The outer shell of a 7.3 kg robotic mower meets obstacles nose first with 0.55 J, and the mower may be lifted by it. Measured from the drive axle (x) and the ground (z), it stands on four 15 mm rubber posts with M4 threads, tops at z 173.4, at x −76, y ±102 and x 230, y ±76. Together they give 12 N/mm.

It must move 12 mm back and 5 mm any other way round a console (x 12 to 163, y ±37) and 206 mm wheels at y 136 to 160. A 10 x 5 mm sensor magnet hangs at x −122, z 158. Covers sit on it at z 183, fixed at x/y −40/94, 70/94, 185/90, 244/58, −58/61, 60/64, 165/61 and 214/22, both sides. A hatch turns on 5 mm pins at x 190, z 202, and a stop button at x 186, z 186. The button's foot reaches through the deck to a switch on the chassis at x 250, y 0, and its two 6.4 mm keeper posts pass through at x 268, y ±24. Shut, the hatch rests at x −55, y ±36, z 203, and a 6 x 3 mm magnet at x −58, y 0, its face at z 202.6, holds it. A rear skirt joins at x 190, y ±124, z 132 and x 302, y ±68, z 145. Outdoors; 100,000 a year.

One ASA moulding with 3.4 mm walls stands sun and knocks, and keeps all these seats in place to each other.

At 12 N/mm, 0.55 J needs 9.6 mm of the 12 mm allowed. The console's window is therefore lopsided: it leaves 12 mm in front of the console and 5 mm behind and beside it. Four wells sink from the deck to the posts' tops, so the M4 screws go in from above and the covers hide them.

The deck is raised to a flat level at z 183, which gives every cover one plane to sit on. Half-round saddles hold the lower half of the hinge pins. The front bosses for the skirt are 42 mm long, so they are cored from above as well.

The tool opens upward and its parting follows the lower edge. The fins behind the wheels hang plumb and need no side slides; only the pimpled nose pad needs one.

The part in build123d (millimetres):

```python
"""Body."""

import math
from bisect import bisect
from functools import cache
from itertools import accumulate
from build123d import *

WALL = 3.4
DRAFT, PIN_DRAFT = 1, 0.6
CREASE = [(-183, 0), (-180, 40), (-173, 80), (-161, 116), (-147, 141), (-128, 161), (-102, 173), (-50, 182), (10, 185.5), (77, 182), (130, 175), (172, 167), (208, 156), (268, 133), (300, 113), (326, 89), (342, 58), (349, 28), (351, 0)]
SHOULDER = [(-177, 0), (-174, 39), (-167, 78), (-155, 112), (-142, 136), (-123, 155), (-99, 167), (-49, 175), (10, 177), (76, 174), (128, 167), (169, 159), (205, 148), (264, 124), (295, 104), (320, 81), (336, 54), (342, 27), (344, 0)]
CREASE_PLANE, DECK_PLANE = (113.5, 0.11), (169.5, 0.04)
BODY_EDGE = [(-230, 67), (-171, 64, 4), (-165, 52.5, 4), (-108, 52, 7), (-93, 90, 12), (86, 112, 14), (108, 51, 4), (119, 51, 3), (158, 130.9, 30), (336, 150.5, 4), (338, 174, 2), (400, 178)]
WHEEL_OPENING = [(-107, 128, 6), (93, 128, 6), (93, 166.5, 6), (10, 170.5, 900), (-60, 168, 300), (-107, 159, 10)]
NOSE_CENTRE = 68
NOSE_PROFILE = [(259.3, 40), (258.3, 90), (252.8, 150)]  # radius, height
NOSE_FIELD = [(143, 30), (141.5, 98, 24), (112.5, 136.5, 26)]  # the pad's border, which a faint bead marks
NOSE_BLEND = [(-3.5, 1, -0.7), (-1.8, 1, 0), (0, 1, 0.3), (2.5, 0.88, 0.1), (5.5, 0.56, -0.1), (8.5, 0.29, -0.25), (12.5, 0.1, -0.35), (18, -0.04, -0.45)]  # distance from that border, share of the pad's height, and so much more
PIMPLE_PITCH, PIMPLE_STEP, PIMPLE_TOP, PIMPLE_COLUMNS, PIMPLE_R, PIMPLE_HIGH = 10, 9.7, 132, 9, 1.9, 0.9
PLATEAU_Z = 183  # the level under the top cover
PLATEAU = [(-108, 52, 30), (-90, 116, 14), (130, 116, 200), (205, 106, 100), (250, 84, 40), (281, 44, 30)]
WHEEL_WELL = (-68, 104, 114)  # its inner wall: x from and to, y
SKIRT_SCREWS = [(190, 124, 132), (302, 68, 145)]
COVER_SCREWS = [(-40, 94), (70, 94), (185, 90), (244, 58)]
TRIM_SCREWS = [(-58, 61), (60, 64), (165, 61)]
PANEL_SCREWS = [(214, 22)]
HATCH_RESTS = [(-55, 36)]
POSTS = [(-76, 102), (230, 76)]
LIFT_MAGNET, SENSOR_MAGNET = (-122, 158), (10, 5)  # x, height; diameter, length
CATCH_X, CATCH_GAP, CATCH_MAGNET = -58, 0.8, (6, 3)  # the pair of magnets that keeps the hatch shut
DOME = [(-200, 152), (-166, 172), (-142, 183.7), (-120, 192.6), (-90, 202), (-60, 208), (-10, 211.5), (50, 212.5), (105, 213), (162, 211), (195, 208.3), (234, 202.7), (279, 193.7), (330, 181)]  # x, height on the centre line
CAMBER = [(-200, 0.7), (-150, 0.8), (-110, 1.06), (-10, 1.08), (100, 1.28), (200, 1.31), (330, 1.15)]  # x, fall per 1000 y squared
HUMP = [(-135, 0), (-112, 2.5), (-97, 3), (-82, 7), (-63, 18), (-44, 27), (-25, 32), (-4, 33.7), (13, 32.5), (32, 27), (50, 19), (69, 8.5), (88, 1.5), (110, 0)]  # x, rise over the wheel
HUMP_FADE = [(74, 0), (100, 0.19), (120, 0.55), (136, 0.82), (155, 1), (200, 1.3)]  # y, share of that rise
NOTCH_FLOOR = (-97, -66, 24, 198)
HINGE = (190, 202)
HINGE_PIN, LUG_Y, SADDLE_Y = 5, (43.3, 47.6), (38.5, 43.6)
NECK_SLOT = (165, 221)
BUTTON_CENTRE, BUTTON_HALF, BUTTON_RIM, BUTTON_WALL = 175, 41.8, 186, 2.4
BUTTON_SLOT = (108.8, 120)
BUTTON_POSTS = [(268, 24)]
BUTTON_PIVOT = (186, BUTTON_RIM + 0.2)
BUTTON_SADDLE_Y = (23.4, 29)
SWITCH_X = 250
JOINT_Z = 140
CONSOLE = (11, 164, 38)
POST = (15, 30)
POST_FOOT = JOINT_Z + WALL
POST_TOP = POST_FOOT + POST[1]
BUMP, FLOAT = 12, 5  # the body gives so far when its nose strikes, and so far every other way
REST_Z = 203
PILOT = 3.2
CLEAR = 4.3


def read(table, x):
    """The value at x on a curve that passes through the table's rows and never overshoots them."""
    xs = [row[0] for row in table]
    rates = [(b[1] - a[1]) / (b[0] - a[0]) for a, b in zip(table, table[1:])]
    slopes = [rates[0], *(2 * p * q / (p + q) if p * q > 0 else 0 for p, q in zip(rates, rates[1:])), rates[-1]]
    k = min(max(bisect(xs, x) - 1, 0), len(xs) - 2)
    h = xs[k + 1] - xs[k]
    t = min(max((x - xs[k]) / h, 0), 1)
    return (1 + 2 * t) * (1 - t) ** 2 * table[k][1] + t * (1 - t) ** 2 * h * slopes[k] + t * t * (3 - 2 * t) * table[k + 1][1] + t * t * (t - 1) * h * slopes[k + 1]


def steps(first, last, count):
    return [first + (last - first) * k / (count - 1) for k in range(count)]


def both(places):
    """Each place on the left and on the right."""
    return [(x, side * y, *rest) for x, y, *rest in places for side in (-1, 1)]


def whole(half):
    """A closed outline from its half."""
    half = [p for p in half if p[1]]
    return [(x, -y, *r) for x, y, *r in half] + half[::-1]


def polar(r, degrees):
    return r * math.cos(math.radians(degrees)), r * math.sin(math.radians(degrees))


def inset(corners, by):
    """The outline (u, v, radius) moved inward."""
    points = [Vector(*c[:2]) for c in corners]
    hand = math.copysign(1, sum(a.cross(b).Z for a, b in zip(points, points[1:] + points[:1])))
    moved = []
    for k, (p, corner) in enumerate(zip(points, corners)):
        a, b = (p - points[k - 1]).normalized(), (points[(k + 1) % len(points)] - p).normalized()
        q = p + Vector(-a.Y - b.Y, a.X + b.X) * (hand * by / (1 + a.dot(b)))
        moved.append((q.X, q.Y, *(max(r - by * hand * math.copysign(1, a.cross(b).Z), 0.4) for r in corner[2:] if r)))
    return moved


def outline(corners, level=0, plane=Plane.XY):
    """A closed wire through corners (u, v) or (u, v, radius)."""
    points, turns = [Vector(*c[:2], level) for c in corners], []
    for k, (p, corner) in enumerate(zip(points, corners)):
        a, b = (points[k - 1] - p).normalized(), (points[(k + 1) % len(points)] - p).normalized()
        r, half = sum(corner[2:]), math.radians(a.get_angle(b)) / 2
        turns.append([p + a * (r / math.tan(half)), p + (a + b).normalized() * (r / math.sin(half) - r), p + b * (r / math.tan(half))] if r else [p])
    edges = []
    for turn, following in zip(turns, turns[1:] + turns[:1]):
        turn = [plane.from_local_coords(p) for p in turn]
        edges += [Edge.make_three_point_arc(*turn)] if len(turn) == 3 else []
        edges.append(Edge.make_line(turn[-1], plane.from_local_coords(following[0])))
    return Wire(edges)


def oblong(u0, u1, v0, v1, r=0):
    return [(u0, v0, r), (u1, v0, r), (u1, v1, r), (u0, v1, r)]


def prism(corners, start, end, draft=0, plane=Plane.XY):
    """The outline drawn out from start to end; it narrows toward the end by the draft."""
    if not draft:
        return Solid.extrude(Face(outline(corners, start, plane)), plane.z_dir * (end - start))
    return Solid.make_loft([outline(corners, start, plane), outline(inset(corners, abs(end - start) * math.tan(math.radians(draft))), end, plane)], True)


def across(corners, y0=-300, y1=300):
    """A side view (x, z) drawn out across the mower."""
    return prism(corners, -y0, -y1, 0, Plane.XZ)


def below(edge, lift=0):
    """All that lies under a line (x, z) of the side view."""
    return across(inset([*edge, (edge[-1][0], -60), (edge[0][0], -60)], -lift))


def pin(u, v, start, end, d, draft=0, plane=Plane.XY):
    """A boss or hole of diameter d at its start; it narrows toward the end by the draft."""
    foot = Plane(plane.from_local_coords((u, v, start)), plane.x_dir, plane.z_dir * math.copysign(1, end - start))
    long = abs(end - start)
    return Solid.make_cone(d / 2, d / 2 - long * math.tan(math.radians(draft)), long, foot) if draft else Solid.make_cylinder(d / 2, long, foot)


def turned(profile, x=0, y=0, turn=0):
    """A profile (radius, height) revolved about an upright axis."""
    return Solid.revolve(Face(outline(profile, 0, Plane.XZ)), 360, Axis.Z).moved(Location((x, y, 0), turn))


def shrunk(half, by):
    """A smooth half outline moved inward."""
    points = [Vector(half[1][0], -half[1][1]), *(Vector(*p) for p in half), Vector(half[-2][0], -half[-2][1])]
    ways = [((p - a).normalized() + (b - p).normalized()).normalized() for a, p, b in zip(points, points[1:], points[2:])]
    return [(x + way.Y * by, y - way.X * by) for (x, y), way in zip(half, ways)]


def ring(half, z, slope, like):
    """A smooth closed wire through a half outline, in a sloping plane. Rings of one loft are spaced like one outline."""
    run = [0, *accumulate(math.dist(a, b) for a, b in zip(like, like[1:]))]
    return Wire([Edge.make_spline([Vector(x, side * y, z + slope * x) for x, y in half], [Vector(0, side, 0), Vector(0, -side, 0)], parameters=run, scale=False) for side in (1, -1)])


def boss(x, y, root, end, d=8, pilot=PILOT, plane=Plane.XY):
    """A screw boss and its pilot hole, which is cored down to the wall if the core pin bears it."""
    grown = 2 * abs(end - root) * math.tan(math.radians(PIN_DRAFT))
    deep = min(abs(end - root) - 1, 10.5 * pilot)
    return pin(x, y, root, end, d + grown, PIN_DRAFT, plane), pin(x, y, end, end + math.copysign(deep, root - end), pilot, PIN_DRAFT, plane)


def add_bosses(bosses):
    add([solid for solid, _ in bosses])
    add([hole for _, hole in bosses], mode=Mode.SUBTRACT)


def deck_z(x):
    return DECK_PLANE[0] + DECK_PLANE[1] * x


def upper_rings(t):
    """From the crease over the shoulder to the deck, t under the skin."""
    (crease, lean), (deck, slope) = CREASE_PLANE, DECK_PLANE
    return [ring(shrunk(CREASE, t), crease, lean, CREASE), ring(shrunk(CREASE, t + 1.5), crease + 4, lean, CREASE),
            *(ring(shrunk(SHOULDER, by + t * a), deck - drop - t * b, slope, CREASE) for by, drop, a, b in ((0, 7.5, 1, 0.3), (1, 5.2, 0.85, 0.55), (3.2, 3.6, 0.5, 0.85), (19, 0, 0.1, 1)))]


def nose_section(r, z):
    front = Edge.make_spline([Vector(NOSE_CENTRE, 0, z) + Vector(*polar(r, a)) for a in steps(135, 225, 11)], parameters=list(range(11)))
    return Wire([front, Edge.make_line(front @ 1, front @ 0)])


def nose_point(y, z, t=0):
    """A point of the nose pad's face, and the level way out of it."""
    (r0, z0), (r1, z1) = NOSE_PROFILE[1:] if z > NOSE_PROFILE[1][1] else NOSE_PROFILE[:2]
    r = r0 + (r1 - r0) * (z - z0) / (z1 - z0) - t
    out = Vector(-math.sqrt(r * r - y * y), y).normalized()
    return Vector(NOSE_CENTRE, 0, z) + out * r, out


def nose_blend(hull, border, t):
    """The soft slope from the pad's border down into the band. Under the crease only its bead is left."""
    start, sections = 17, []
    for run in steps(start, border.length - 2 * NOSE_FIELD[0][0] - start, 49):
        (place, out), (ahead, _) = (nose_point(p.Y, p.Z, t) for p in (border @ ((run + more) / border.length) for more in (0, 0.5)))
        away = (ahead - place).cross(out).normalized()
        away *= math.copysign(1, away.dot(Vector(0, place.Y, place.Z - 60)))
        skin = [hull.find_intersection_points(Axis(place + away * s + out * 20, -out))[0][0] for s, *_ in NOSE_BLEND]
        high, sunk = (place - skin[2]).dot(out), read([(NOSE_FIELD[1][1] - 6, 0.016), (NOSE_FIELD[1][1] + 8, 0)], place.Z)
        slope = Edge.make_spline([p + out * (high * share + more - sunk * min(max(s, 0), 12) ** 2) for p, (s, share, more) in zip(skin, NOSE_BLEND)], parameters=[s for s, *_ in NOSE_BLEND])
        corners = [slope @ 1, skin[-1] - out * 6, skin[0] - out * 6, slope @ 0]
        sections.append(Wire([slope, *(Edge.make_line(a, b) for a, b in zip(corners, corners[1:]))]))
    return Solid.make_loft(sections)


def plateau(t=0):
    """The raised level under the top cover, with a round foot and a round edge."""
    (deck, slope), plan = DECK_PLANE, inset(whole(PLATEAU), t - 1)

    def level(by, z, lean):
        return outline(inset([(x * math.hypot(1, lean), *rest) for x, *rest in plan], by), 0, Plane((0, 0, z), (1, 0, lean), (-lean, 0, 1)))
    return Solid.make_loft([level(-2.4, deck - t - 3, slope), level(-2.2, deck - t - 0.4, slope), level(-0.6, deck - t + 0.8, slope), level(0.9, PLATEAU_Z - t - 1, 0), level(2, PLATEAU_Z - t, 0)], True)


@cache
def body_form(t=0):
    """The body as one solid, t under its skin."""
    hull = Solid.make_loft([ring(shrunk(CREASE, t - 1.3), 44 - t, 0, CREASE), *upper_rings(t)], True)
    field = inset([(-y, *rest) for y, *rest in NOSE_FIELD] + NOSE_FIELD[::-1], t * 0.4)
    nose = Solid.make_loft([nose_section(r - t, z - t * (z < 50)) for r, z in NOSE_PROFILE], True) & prism(field, -210, -125, 0, Plane.YZ)
    return hull + nose_blend(hull, outline(field, 0, Plane.YZ), t) + (nose if t else nose.fuse(*pimples())) + plateau(t)


def pimple(place, out, r, high):
    foot = Plane(place, Vector(-out.Y, out.X), out)
    return Solid.make_loft([Wire([Edge.make_circle(r * wide, foot.offset(high * up), a, a + 180) for a in (0, 180)]) for wide, up in ((1.2, -0.7), (0.75, 0.5), (0.25, 1))])


def pimples():
    """Staggered rows of domed pimples on the nose, smaller toward its corners."""
    found = []
    for column in range(-PIMPLE_COLUMNS, PIMPLE_COLUMNS + 1):
        size = 1 - 0.25 * (column / PIMPLE_COLUMNS) ** 2
        for row in range(5 - column % 2):
            place, out = nose_point(column * PIMPLE_PITCH, PIMPLE_TOP - PIMPLE_STEP * (row + column % 2 / 2))
            found.append(pimple(place, out, PIMPLE_R * size, PIMPLE_HIGH * size))
    return found


def saddle(pivot, ys, side, root):
    """A rib that holds half of a hinge pin."""
    (x, z), (y0, y1) = pivot, sorted(side * y for y in ys)
    lean = abs(z - root) * math.tan(math.radians(0.6))
    return prism(inset(oblong(x - 5, x + 5, y0 + 0.7, y1 - 0.7), -lean), root, z, 0.6) - pin(z, x, y0 - 1, y1 + 1, HINGE_PIN + 0.4, 0, Plane.ZX)


def catch_post(root, end):
    """A hollow post with a pocket for a catch magnet in its end."""
    (d, long), way = CATCH_MAGNET, math.copysign(1, root - end)
    return pin(CATCH_X, 0, root, end, d + 4, PIN_DRAFT), pin(CATCH_X, 0, end, end + way * long, d + 0.1) + pin(CATCH_X, 0, end, root - way * 2, d - 1.4, PIN_DRAFT)


def notch_floor(t=0):
    """The hollow step that shows in the hatch's finger notch."""
    x0, x1, half, top = NOTCH_FLOOR
    return prism(inset(oblong(x0, x1, -half, half, 8), t), PLATEAU_Z - WALL + 1 - t, top - t, 3)


def button_arc(inner, outer, half, top, foot):
    """A band about the stop button's centre that narrows downward."""
    lean = (top - foot) * math.tan(math.radians(PIN_DRAFT))
    return turned([(inner + lean, foot), (outer - lean, foot), (outer, top), (inner, top)], BUTTON_CENTRE, 0, 180) & prism(oblong(200, 320, -half, half), top, foot, PIN_DRAFT)


def button_foot():
    """Long enough to stay over the switch wherever the body floats."""
    return oblong(SWITCH_X - BUMP, SWITCH_X + FLOAT - 1, -4.3, 4.3, 4)


def cover_z(x, y):
    return read(DOME, x) - read(CAMBER, x) * y * y / 1000 + read(HUMP, x) * read(HUMP_FADE, abs(y))


floor = PLATEAU_Z - WALL
with BuildPart() as body:
    add(body_form())
    add(body_form(WALL), mode=Mode.SUBTRACT)
    add(below(BODY_EDGE), mode=Mode.SUBTRACT)
    add([prism([(x, side * y, r) for x, y, r in WHEEL_OPENING], 150, 200) for side in (-1, 1)], mode=Mode.SUBTRACT)
    x0, x1, y = WHEEL_WELL
    arch = below([(x, cover_z(x, y - 1.6) - WALL - 1.6) for x in steps(x0 - 2, x1 + 2, 15)])
    add([prism(oblong(x0, x1, side * y - 1.5, side * y + 1.5), PLATEAU_Z - 1, 215, PIN_DRAFT) & arch for side in (-1, 1)])
    # Under the top cover: the console's window, slots for the hatch's necks with ribs that spread its stop's load, grooves for the button's ends, saddles, hatch rests and fixing holes
    add(prism(inset(oblong(CONSOLE[0] + FLOAT - BUMP, CONSOLE[1], -CONSOLE[2], CONSOLE[2], 9), 0.9 - FLOAT), floor - 1, PLATEAU_Z + 1), mode=Mode.SUBTRACT)
    add([prism(oblong(*NECK_SLOT, *sorted((side * LUG_Y[0], side * (LUG_Y[1] + 0.2)))), floor - 1, PLATEAU_Z + 1) for side in (-1, 1)], mode=Mode.SUBTRACT)
    add([prism(oblong(253, 286, *sorted((side * (BUTTON_HALF - BUTTON_WALL - 1), side * (BUTTON_HALF + 0.8)))), PLATEAU_Z + 1, PLATEAU_Z - 1.3, DRAFT) for side in (-1, 1)], mode=Mode.SUBTRACT)
    add([prism(oblong(start, NECK_SLOT[1] + 4, side * y - 1.2, side * y + 1.2), PLATEAU_Z - 1, PLATEAU_Z + 8, DRAFT) for start, y in ((170, sum(SADDLE_Y) / 2), (135, LUG_Y[1] + 2.4)) for side in (-1, 1)])
    add([saddle(*seat, side, PLATEAU_Z - 1) for seat in ((HINGE, SADDLE_Y), (BUTTON_PIVOT, BUTTON_SADDLE_Y)) for side in (-1, 1)])
    add([pin(x, y, PLATEAU_Z - 1, REST_Z, 5, DRAFT) for x, y in both(HATCH_RESTS)])
    with Locations(Plane.XY.offset(PLATEAU_Z)):
        for places, d in ((COVER_SCREWS + TRIM_SCREWS + PANEL_SCREWS, CLEAR), (BUTTON_POSTS, 7.6)):
            with Locations(*both(places)):
                Hole(d / 2, WALL + 0.5)
    add(prism(inset(button_foot(), -1.7), floor - 1, PLATEAU_Z + 1), mode=Mode.SUBTRACT)
    # Wells that stand on the rubber posts
    add([pin(x, y, floor + 1, POST_TOP, POST[0] + 2, DRAFT) for x, y in both(POSTS)])
    add([pin(x, y, PLATEAU_Z + 1, POST_TOP + WALL, 11, DRAFT) + pin(x, y, POST_TOP, PLATEAU_Z, CLEAR) for x, y in both(POSTS)], mode=Mode.SUBTRACT)
    add(button_arc(*BUTTON_SLOT, BUTTON_HALF + 1.2, PLATEAU_Z + 1, PLATEAU_Z - 9), mode=Mode.SUBTRACT)
    add(notch_floor())
    add(notch_floor(2.6), mode=Mode.SUBTRACT)
    add_bosses([boss(x, y, deck_z(x) - WALL + 0.4, z) for x, y, z in both(SKIRT_SCREWS)] + [catch_post(PLATEAU_Z - 1, REST_Z - CATCH_GAP / 2)])
    add([pin(x, y, PLATEAU_Z, z + 10.5 * PILOT + 2.5, 4.8, DRAFT) for x, y, z in both(SKIRT_SCREWS[:1])], mode=Mode.SUBTRACT)  # the long bosses are cored from under the top cover
    (x, z), (d, long) = LIFT_MAGNET, SENSOR_MAGNET
    add_bosses([(pin(x, 0, deck_z(x) - 1.5, z, d + 3.5, DRAFT), pin(x, 0, z, z + long, d + 0.1))])

result = body.part
```
